One gearmotor closes four robot fingers by winding a cord. The bracket holds motor and spool in the palm. Datum: centre of the motor's face, shaft along +z, y toward the back of the hand.

- Motor: 20 mm across, pilot 7 mm, two M2.5 threads 15 mm apart in x; 0.5 N m at peak.
- Spool: 9.5 mm across, on bearings 6 × 10 × 3 mm at z = 3.6 to 6.6 and 15.9 to 18.9; drum from z = 10.0 to 14.9. Slack cord must stay on it.
- Cord: leaves toward −y at x = 4, z = 11.2, with 62 N, 125 N at peak.
- Idler: 9.4 mm across, 3 mm wide, axis along x, at (4, −12.4, 7.2). Its loose 2 mm pin ends at x = 0 and must be kept in.
- Frame: four M2 posts at x = ±13.5, z = −3.5 and −15, faces at y = −5. A firm fork stands in front, its back at y = −7. A web over the spool's upper bearing, its underside at z = 19.15, keeps the spool from rising out.
- 10 a year.

The cord's 125 N pull well above the posts and would bend a nylon bracket forward. So the spool's barrel is 14 mm deep and its front lies at y = −7, right against the frame's fork, which takes the pull.

The barrel's 10 mm bore is reamed in one pass for both bearings, which puts them in line. Each presses on the nylon with about 63 / (10 × 3) = 2 MPa. The same bore passes the spool's flanges closely and keeps slack cord on the drum. A window 5.6 mm wide lets the cord out.

The motor hangs under a 2.5 mm plate. Its screws go down two 5.4 mm flutes beside the bore, where a driver reaches them with the spool in place. The flutes cut 0.2 mm into the bore and leave slits 1.7 mm wide, which the 0.8 mm cord could pass only folded double. Cheeks round the gearbox stiffen the foot, whose four holes meet the posts. A small lug stands 0.4 mm from the idler's pin and shuts it in.

Printed PA12 joins all this in one piece, at a volume where no mould pays.

The part in build123d (millimetres):

```python
"""Finger motor bracket, drawn where it sits in the hand: the centre of the motor's face is at (-13.5, 15, 116.8), and the axes run as in the brief."""

from collections import namedtuple
from build123d import *

BIG_D = 20
BIG_SHAFT = 4
BIG_PILOT = 7
BIG_HOLES = 15
BIG_PLATE = 2.5
HUB_GAP = 3.6  # from the motor's face to its spool
Spool = namedtuple("Spool", "radius bore drum")  # radius to the middle of the cord; the height at which the drum begins
FINGER_SPOOL = Spool(4, BIG_SHAFT + 0.1, 6.4)
SPOOL_BEARING = 6, 10, 3  # MR106 ZZ
SPOOL_L = 15.3
DRUM_L = 4.9
LEAVE_Z = 1.2
BARREL_R, BARREL_TOP = 7, HUB_GAP + SPOOL_L
PULLEY_R = 4
PULLEY_D = 9.4
PULLEY_T = 3
PIN_D = 2
KEEPER_GAP = 0.3
CORD_Y = -1.4
MAIN_X = -9.5
DRIVE_IDLER = (MAIN_X, CORD_Y + PULLEY_R, 124)
FORK_W = 8
FINGER_MOTOR = MAIN_X - FINGER_SPOOL.radius, 15, DRIVE_IDLER[2] + PULLEY_R - LEAVE_Z - FINGER_SPOOL.drum - HUB_GAP
POST_Y, FOOT_T = 10, 2.5  # the posts' faces, and the thickness of the foot that stands on them
FINGER_POSTS = [(FINGER_MOTOR[0] + x, FINGER_MOTOR[2] - z) for x in (-13.5, 13.5) for z in (3.5, 15)]
CUT = Mode.SUBTRACT
X = Vector(1, 0, 0)
STANDING = (Align.CENTER, Align.CENTER, Align.MIN)


def block(x, y, z, mode=Mode.ADD):
    """A box between two values on each axis."""
    with Locations((sum(x) / 2, sum(y) / 2, sum(z) / 2)):
        Box(abs(x[1] - x[0]), abs(y[1] - y[0]), abs(z[1] - z[0]), mode=mode)


def rod(a, b, d, mode=Mode.ADD):
    """A boss or a hole from a to b."""
    way = Vector(b) - Vector(a)
    with Locations(Plane(a, z_dir=way)):
        Cylinder(d / 2, way.length, align=STANDING, mode=mode)


def rods_y(spots, y, d, mode=Mode.ADD):
    """Bosses or holes along y, at each (x, z)."""
    with Locations(*[(x, sum(y) / 2, z) for x, z in spots]):
        Cylinder(d / 2, abs(y[1] - y[0]), rotation=(90, 0, 0), mode=mode)


def rods_z(spots, z, d, mode=Mode.ADD):
    """Bosses or holes along z, at each (x, y)."""
    with Locations(*[(x, y, sum(z) / 2) for x, y in spots]):
        Cylinder(d / 2, abs(z[1] - z[0]), mode=mode)


def about(middle, width):
    return middle - width / 2, middle + width / 2


BREAK = 0.3  # chamfer at the mouth of the bore


def barrel(motor, size, idler, plate, holes, flute, wall):
    """Houses a spool and its bearings, and keeps a slack cord on the drum. The motor's screws go down two flutes."""
    x, y, z = motor
    foot, front = z + HUB_GAP, y - BARREL_R
    with BuildSketch(Plane.XY.offset(z)) as section:
        with Locations((x, y)):
            Rectangle(holes + flute + 2 * wall, 2 * BARREL_R)
        fillet(section.vertices().group_by(Axis.Y)[-1], BARREL_R - 0.5)
    extrude(section.sketch, amount=BARREL_TOP)
    block(about(x, 4 * BARREL_R), (front, POST_Y), (z, z + plate), CUT)
    rods_z([(x, y)], (foot, z + BARREL_TOP), SPOOL_BEARING[1], CUT)
    rods_z([(x, y)], (z + plate, foot), SPOOL_BEARING[1] - 1.4, CUT)
    with Locations((x, y, z + BARREL_TOP - BREAK)):
        Cone(SPOOL_BEARING[1] / 2 - 0.5, SPOOL_BEARING[1] / 2 + 0.5, 1, mode=CUT)
    rods_z([(side, y) for side in about(x, holes)], (z + plate, z + BARREL_TOP), flute, CUT)
    block(about((x + idler[0]) / 2, 5.6), (front, y), (foot + size.drum, foot + size.drum + DRUM_L), CUT)  # the cord's window
    rod(Vector(idler) - X * (PULLEY_T / 2 + 0.8), Vector(idler) + X * (PULLEY_T / 2 + 0.8), PULLEY_D + 2 * KEEPER_GAP, CUT)


x, y, z = FINGER_MOTOR
reach = FINGER_POSTS[-1][0] - x + 3
with BuildPart() as piece:
    with BuildSketch(Plane.XY.offset(z)):
        Polygon((x - reach, POST_Y), (x + reach, POST_Y), (x + reach, POST_Y + FOOT_T), (x + 10, y + BARREL_R), (x - 10, y + BARREL_R), (x - reach, POST_Y + FOOT_T), align=None)
    extrude(amount=BIG_PLATE)
    low = FINGER_POSTS[-1][1] - 3
    block(about(x, 2 * reach), (POST_Y, POST_Y + FOOT_T), (low, z))
    block(about(x, BIG_D + 2.6), (POST_Y, y + 3), (low, z))  # cheeks round the gearbox
    rods_z([(x, y)], (low, z), BIG_D + 0.3, CUT)
    lug = DRIVE_IDLER[0] - FORK_W / 2 - 0.4
    block((lug - 2.5, lug), (DRIVE_IDLER[1] - PIN_D / 2, POST_Y), about(DRIVE_IDLER[2], 2.6))  # shuts the fork's pin in
    barrel(FINGER_MOTOR, FINGER_SPOOL, DRIVE_IDLER, BIG_PLATE, BIG_HOLES, 5.4, 1.2)
    rods_z([(x, y)], (z, z + BIG_PLATE), BIG_PILOT, CUT)
    rods_z([(side, y) for side in about(x, BIG_HOLES)], (z, z + BIG_PLATE), 2.9, CUT)
    rods_y(FINGER_POSTS, (POST_Y, POST_Y + FOOT_T), 2.4, CUT)

result = piece.part
```
